- Keeps fingers and gravel out of a wheel's drive pinion on a research vehicle. Four a year.
- Datum: the pinion's axis and the outer face of the aluminium plate behind it. The plate extends 100 mm round the axis.
- Pinion: tip radius 58.5 mm, from 12.5 to 32.5 mm off the plate.
- It meshes with a larger gear whose axis lies 222 mm straight below; tip radius 169.5 mm. That gear has its own guard, 176 mm in outer radius, which ends 17° to each side of the line of centres.
- The tyre's sidewall runs 47 mm off the plate.
- On two of the four wheels a 10 mm sensor probe comes down from straight above to 60 mm from the axis, its centreline 26.7 mm off the plate.
- Loads: a hand's push and thrown stones. Dry yard.

The guard has to wrap the pinion everywhere except at the mesh. I laser-cut a strip of 1.9 mm 5052 sheet, which rolls and welds well, roll it to 72 mm inside radius and stand it on the plate. That leaves 13.5 mm round the teeth.

The arc is 266°. Its ends then stand about 4 mm from the larger gear's guard, so little gets in between the two. At 34 mm wide the strip covers the pinion's end by 1.5 mm and still stays 13 mm from the tyre.

The strip alone doesn't keep fingers out: its side toward the tyre is open, and a finger or a stone fits through those 13 mm and over the edge to the teeth. So I weld a disc of the same sheet, 74 mm in radius, on its outer edge. The disc lies 1.5 mm clear of the pinion and 11 mm from the tyre.

It also reaches over the mesh, where the larger gear can't pass it. The guard therefore goes on after both gears and comes off before them, so it is screwed to the plate, not welded. Four feet of the same sheet, welded to the strip's outside, take M5 x 10 button screws. I ask the plate's designer for four M5 threads right through the plate, 82 mm from the pinion's axis, at 35° and 110° to each side of straight up.

A notch 14 mm wide and 14 mm deep in the strip's outer edge, at mid-arc, lets the probe through with 2 mm on each side. The disc closes the notch's top, so the probe goes in after the guard and comes out before it. On the two wheels without a probe the notch would stay open, a hole 14 mm square and 13.5 mm above the teeth, which lets in a fingertip or a stone. The guards for those two wheels are cut without it: the program builds them with PROBE set to False.

CAD program (build123d, mm):

```python
"""Pinion guard. z runs along the pinion's axis from the plate's face; the arc starts on +x, so straight up on the wheel lies 133 degrees round from there."""

from build123d import *

GUARD_T = 1.9
GUARD_W = 34
PINION_GUARD_R, PINION_GUARD_ARC, PROBE_NOTCH = 72, 266, 14
PROBE = True  # False for the two wheels without a probe, whose guards have no notch
FEET, FOOT, FOOT_R, FOOT_HOLE = (-110, -35, 35, 110), 18, 82, 5.5  # the feet's places in degrees from straight up; for M5
UP, DOWN = (Align.CENTER, Align.CENTER, Align.MIN), (Align.CENTER, Align.CENTER, Align.MAX)


def shape(plane, points, radius=0):
    """A polygon on a plane, its corners rounded."""
    area = sum(a[0] * b[1] - a[1] * b[0] for a, b in zip(points, points[1:] + points[:1]))
    with BuildSketch(plane) as sketch:
        Polygon(*(points if area > 0 else points[::-1]), align=None)
        if radius:
            fillet(sketch.vertices(), radius)
    return sketch.sketch


def oblong(plane, a, b, radius=0):
    return shape(plane, [(a[0], b[0]), (a[1], b[0]), (a[1], b[1]), (a[0], b[1])], radius)


with BuildPart() as guard:
    revolve(oblong(Plane.XZ, (PINION_GUARD_R, PINION_GUARD_R + GUARD_T), (0, GUARD_W)), Axis.Z, PINION_GUARD_ARC)
    if PROBE:
        with PolarLocations(PINION_GUARD_R, 1, PINION_GUARD_ARC / 2):  # lets the odometer's probe through
            with Locations((0, 0, GUARD_W)):
                Box(PROBE_NOTCH, PROBE_NOTCH, PROBE_NOTCH, align=DOWN, mode=Mode.SUBTRACT)
    with Locations((0, 0, GUARD_W)):  # the disc closes the side toward the tyre
        Cylinder(PINION_GUARD_R + GUARD_T, GUARD_T, align=UP)
    for angle in FEET:  # screwed to the plate, so that the guard goes on after both gears
        with Locations(Rot(0, 0, PINION_GUARD_ARC / 2 + angle) * Pos(FOOT_R, 0, 0)):
            Box(FOOT, FOOT, GUARD_T, align=UP)
            Hole(FOOT_HOLE / 2)

result = guard.part
```
